Where a scissor arm meets the top of a lifting fork, something must carry up to 0.9 kN along a steel rail while the arm turns by 40°. The rail is 8 mm thick, and its slot is 16 mm high with 3.5 mm corner radii. The arm's steel pin is 11.96 mm in diameter, on the slot's centre line, and has 10.4 mm between its head and a spacer. The pin travels 75 mm in 11 s. Slot end and loading gap lie 16 mm beyond its two end places. It works in dust, and 2,400 are made a year.

A roller would have less than 2 mm of wall between a 12 mm pin and a 16 mm slot, and would touch the rail along a line. A sliding block spreads the load, and at 7 mm/s friction hardly heats it. Phosphor bronze runs well on both steel pin and steel rail.

The room along the slot is 32 mm; the block is 30 long, with 1 mm free at each end. Without its corners it bears on 22 x 8 mm: 900 / 176 = 5 MPa. On the pin it is 900 / (12 x 10) = 7.5 MPa.

It is 15.7 mm high, for 0.3 mm of play. Its bore is 12 mm, for 0.04 mm of play on the pin. At 10 mm wide it stands 1 mm proud of each side of the rail, so head and spacer never rub on the rail. Its corners have 4 mm radii and stay clear of the slot's 3.5. It is milled from bar, and the back is faced off in soft jaws.

CAD program (build123d, mm):

```python
"""Upper slider."""

from functools import cache
from build123d import *

TOP_PIN_D = 12
TOP_SLIDER_L = 30
TOP_SLIDER_H = 16
TOP_SLIDER_W = 10
SLOT_R = 3.5
SLIDE_PLAY = 0.3


@cache
def make_upper_slider():
    with BuildPart() as slider:
        with BuildSketch():
            RectangleRounded(TOP_SLIDER_L, TOP_SLIDER_H - SLIDE_PLAY, SLOT_R + 0.5)
            Circle(TOP_PIN_D / 2, mode=Mode.SUBTRACT)
        extrude(amount=TOP_SLIDER_W / 2, both=True)
    return slider.part


result = make_upper_slider()
```
